The mast of a pallet stacker stands just behind the truck's body and wants to lean away from it when loaded. Four identical straps tie it back, two on each side; that makes 600 a year.

Measure from the rear face of the bulkhead, an 8 mm steel plate across the truck. The mast's upright has a flat outer side, 110 mm wide, that begins 30 mm behind the bulkhead and ends at 140 mm. The strap lies flat against this side and meets the bulkhead square on. It never has to come off. The straps of one side are 790 mm apart in height. With the rated load the mast's moment is 5 kN m per side, always in the same direction, and it comes and goes with each pallet.

If the two straps of a side take the whole moment as a couple, each sees 5000 / 0.79 = 6.3 kN. In a section of 110 × 12 mm that is under 5 MPa, so strength doesn't size this part; its welds and the thin bulkhead do.

It is a flat S355 plate, laser-cut and welded on. It starts 170 mm high at the bulkhead and tapers to 110 mm at the tip. The tall root spreads the pull over more of the 8 mm wall, where a short weld would bend it locally.

At 135 mm long it covers the upright's side except for the last 5 mm, which is left as a ledge for the fillet weld. The tip's corners have a 12 mm radius, so that the weld can run round them without a stop at a sharp point. The outline is symmetrical, so one part fits left and right.

CAD program (build123d, mm):

```python
"""Mast strap."""

from build123d import *

STRAP_T = 12
STRAP_L = 135
STRAP_H = (170, 110)


def mirrored(half):
    """An outline that is symmetric about its first axis, from its half on the positive side."""
    return [*half, *[(u, -v) for u, v in half[::-1] if v]]


def outline(points, mode=Mode.ADD):
    """A polygon in the open sketch, whichever way round its corners are listed."""
    turn = sum(a[0] * b[1] - a[1] * b[0] for a, b in zip(points, [*points[1:], points[0]]))
    Polygon(*(points if turn > 0 else points[::-1]), align=None, mode=mode)


root, tip = STRAP_H
with BuildPart() as strap:
    with BuildSketch() as face:
        outline(mirrored([(STRAP_L, tip / 2), (0, root / 2)]))
        fillet(face.vertices().group_by(Axis.X)[-1], 12)
    extrude(amount=STRAP_T)

result = strap.part
```
